A drone's spray pump hangs below a square rail behind the tank. Design what holds it there. Datum: midway between the two rail screws, on the rail's rear face; x across, z up.

- Rail: 16 mm high, with M4 screws at x ±25, z 0.
- Pump: 0.4 kg, on a rubber foot 66 mm wide and 74 mm high. Four M4 screws pass through it at x ±27, z −38 and −98.
- The pump's centre of mass lies about 30 mm behind the rail's face. At full thrust with an empty tank it weighs 13.7 N.
- Stay below z 8, the level of the tank's seat.
- Chemicals drip on it, and it is hosed down.
- One per craft, 150 a year.

The pump pulls with 13.7 N at 30 mm, only 0.41 N m. A flat plate does the job, and all six screws pass straight through it, so nothing needs bending or tapping.

I use 2.5 mm phenolic laminate. Across the line of the rail screws the stress is about 4.6 MPa. The sheet is light, does not corrode, and is routed to shape with its holes in one clamping.

The plate is 94 mm wide and 117 mm high, from z 7 down to z −110. The top stays 1 mm under the tank's seat and leaves 4.7 mm of material above the screw holes. The bottom reaches past the lower pump screws, so both pairs are backed.

All holes are 4.5 mm, which gives the M4 screws some play to line up with rail and rubber foot. The plate reaches further to one side, x −58 against 36, and has an upright slot of 13 × 30 mm there. Nothing passes through the slot or fastens to that side, so both can go: a plate from x −36 to 36 bears about 6 MPa across the rail screws. The corners are rounded to 6 mm.

CAD program (FreeCAD, mm):

```python
"""Pump plate. Drawn flat, as seen from behind. The rail screws lie at y 118, and the face at z 0 bears on the rail."""

import FreeCAD as App
import Part
from FreeCAD import Vector

CLEAR = {2: 2.4, 3: 3.4, 4: 4.5}
PLATE_T = 2.5
RAIL_Z = 392
RAIL_W = 16
TANK_Z = RAIL_Z + RAIL_W / 2
PUMP_Z = 274
PUMP_PLATE_X = (-58, 36)
PUMP_PLATE_LOW = 282
PUMP_SCREWS = [(x, z) for x in (-27, 27) for z in (20, 80)]
HANGER_X = (-25, 25)


def slot(x, y, length, width, height):
    """An upright slot about (x, y), length over its round ends."""
    r = width / 2
    h = length / 2 - r
    a, b = Vector(x + r, y - h, 0), Vector(x + r, y + h, 0)
    c, d = Vector(x - r, y + h, 0), Vector(x - r, y - h, 0)
    wire = Part.Wire([
        Part.LineSegment(a, b).toShape(),
        Part.Arc(b, Vector(x, y + h + r, 0), c).toShape(),
        Part.LineSegment(c, d).toShape(),
        Part.Arc(d, Vector(x, y - h - r, 0), a).toShape(),
    ])
    return Part.Face(wire).extrude(Vector(0, 0, height))


(left, right), low, high = PUMP_PLATE_X, PUMP_PLATE_LOW - PUMP_Z, TANK_Z - PUMP_Z - 1
plate = Part.makeBox(right - left, high - low, PLATE_T, Vector(left, low, 0))
corners = [e for e in plate.Edges if e.BoundBox.ZLength > PLATE_T / 2]
plate = plate.makeFillet(6, corners)

for x, y in PUMP_SCREWS + [(x, RAIL_Z - PUMP_Z) for x in HANGER_X]:
    plate = plate.cut(Part.makeCylinder(CLEAR[4] / 2, PLATE_T + 2, Vector(x, y, -1)))
plate = plate.cut(slot(left + 14, low + 30, 30, 13, PLATE_T))

result = plate
Part.show(result)
```
